We need the spring for a parallelogram seatpost. Datum: lower rear pivot, x along the rear link (48 mm), y to the rear.

At rest the space is bounded by the post at x = 6 (rising from y = -20 forward, to x = 11 at y = -33), the front link's face at y = -37.3, and the head's hollow of 24 mm radius about (27.8, -25.7). The rear link, 18 mm wide, has its front face at y = -2 to -4.5. The front link has a slot 6 mm wide and 3 mm deep. The sides are open; the metal is 36 mm wide.

The diagonal from the datum to the upper front pivot closes from 69.7 to 50.5 mm. Wanted along it: 110 N at rest, about 640 N after 10° of the 33° swing, and 2,900 N at the end, rising further without a hard stop.

A bolt in a 12 mm counterbore at (58.4, -25.6) must come out rearward and down, at 37° to x, through a 10 mm window in the rear link; its key goes in the same way. Rain, sun, frost. 30,000 a year.

The force must rise more than fourfold over the last two thirds of the swing. A solid block of rubber does that by itself, as it fills its space and bulges from the open sides. I take polyurethane of 85 Shore A, pressed and cured in a two-part mould; the forces are estimates to be tested.

The block is 32 mm wide, inside the 36 mm of metal, with slightly crowned sides. Its outline follows the space, except that the upper front corner is moulded 2 mm oversize along the diagonal. That gives the load at rest.

It locates itself. A groove 18.4 mm wide straddles the rear link, and a 5.5 mm tongue runs in the front link's slot. The tongue lies on the mould's parting line. A 13 mm channel, open to the rear, clears the counterbore and lets the bolt out; it runs into the groove, so one slide forms both.

The model, in CadQuery:

```python
"""Elastomer block."""

from math import acos, atan2, cos, degrees, hypot, radians, sin
import cadquery as cq


def step(point, length, angle):
    return (point[0] + length * cos(radians(angle)), point[1] + length * sin(radians(angle)))


LINK, LINK_ANGLE = 48, 110
NARROW = 18
SMALL_EYE = 7.5
DRAFT, EDGE = 2, 1
GROOVE_W = 6
HEELS = [(-7.5, 0.5, 3), (3.5, -8.5, 3)]  # corners of the rear link's lower end
BED = [(13, -7, -5), (37, -12.5, -8)]  # the rear link's inner face, which the block straddles
REAR_LINK = [(LINK, 0, SMALL_EYE), (LINK - 1, 1.5, SMALL_EYE), (2, 1.5, SMALL_EYE), *HEELS, *BED]
SEAT_TUBE = 73  # the channel is in line with the front bolt when the saddle is level on a seat tube of this angle
PRELOAD, DIAGONAL = 2, -37  # its upper front corner is drawn this far into head and front link
BLOCK = [(24, -17, 20.5), (18.5, -7, 10.5), (21, -16, 14.5), (20, -26.5, 10.3), (*step((41.5, -27), PRELOAD, DIAGONAL), 10.4), (28, -25.5, 23.5)]
TONGUE, TONGUE_W = [(23, -35.5, 4.5), (31, -35.5, 4.5)], GROOVE_W - 0.5
BLOCK_W, BLOCK_CROWN, BLOCK_EDGE, BLOCK_DRAFT = 32, 150, 1.5, 1
CHANNEL_W = 13  # open to the rear, clear of the key and of the front bolt's counterbore
HEAD_ANGLE = -12.5  # to the post
HEAD_REAR = (-0.5, -21)
BALL_R = 5
FRONT_BALL = (15.5, 1.5)
HEAD_AT = cq.Location((LINK, 0, 0), (0, 0, 1), HEAD_ANGLE - LINK_ANGLE) * cq.Location((-HEAD_REAR[0], -HEAD_REAR[1], 0))
KEY_LEAN = SEAT_TUBE - 90 - HEAD_ANGLE
KEY_LINE = HEAD_AT * cq.Location((*FRONT_BALL, 0), (0, 0, 1), KEY_LEAN) * cq.Location((0, 0, 0), (1, 0, 0), 90)  # z down the front bolt, x to the front


def belt(circles):
    """The outline of a belt that runs round the circles."""
    pairs = list(zip(circles, circles[1:] + circles[:1]))
    normals = [degrees(atan2(b[1] - a[1], b[0] - a[0]) - acos((a[2] - b[2]) / hypot(b[0] - a[0], b[1] - a[1])))
               for a, b in pairs]
    outline = cq.Workplane("XY").moveTo(*step(circles[0], circles[0][2], normals[0]))
    for (a, b), leave, after in zip(pairs, normals, normals[1:] + normals[:1]):
        wrap = (after - leave) % 360 - (360 if b[2] < 0 else 0)
        outline = (
            outline.lineTo(*step(b, b[2], leave))
            .threePointArc(step(b, b[2], leave + wrap * 0.5), step(b, b[2], leave + wrap))
        )
    return outline.close()


def slab(outline, width, edge=EDGE):
    """A plate, drafted both ways from XY, with round edges."""
    return (
        outline.extrude(width / 2, taper=DRAFT)
        .faces(">Z").edges().fillet(edge)
        .mirror("XY", union=True)
    )


def key_way(width, start):
    """A round-bottomed trough down the line of the front bolt, open to the rear."""
    return (
        cq.Workplane(cq.Plane(KEY_LINE))
        .workplane(offset=start)
        .center(-width, 0)
        .slot2D(3 * width, width)
        .extrude(2 * LINK)
    )


def block_blank():
    """The block without what the slide forms."""
    blank = belt(BLOCK).extrude(BLOCK_W, taper=BLOCK_DRAFT)
    middle = blank.val().Center()
    crown = cq.Workplane("XZ", origin=(middle.x, middle.y, BLOCK_W / 2 - BLOCK_CROWN)).sphere(BLOCK_CROWN)
    return (
        blank.intersect(crown)
        .faces("%SPHERE").edges().fillet(BLOCK_EDGE)
        .mirror("XY", union=True)
        .union(slab(belt(TONGUE), TONGUE_W))
    )


def block_core():
    """The groove that straddles the rear link, and the channel for the key."""
    return (
        belt(REAR_LINK)
        .extrude(NARROW / 2 + 0.2, both=True)
        .union(key_way(CHANNEL_W, -BALL_R))
    )


result = block_blank().cut(block_core())
```
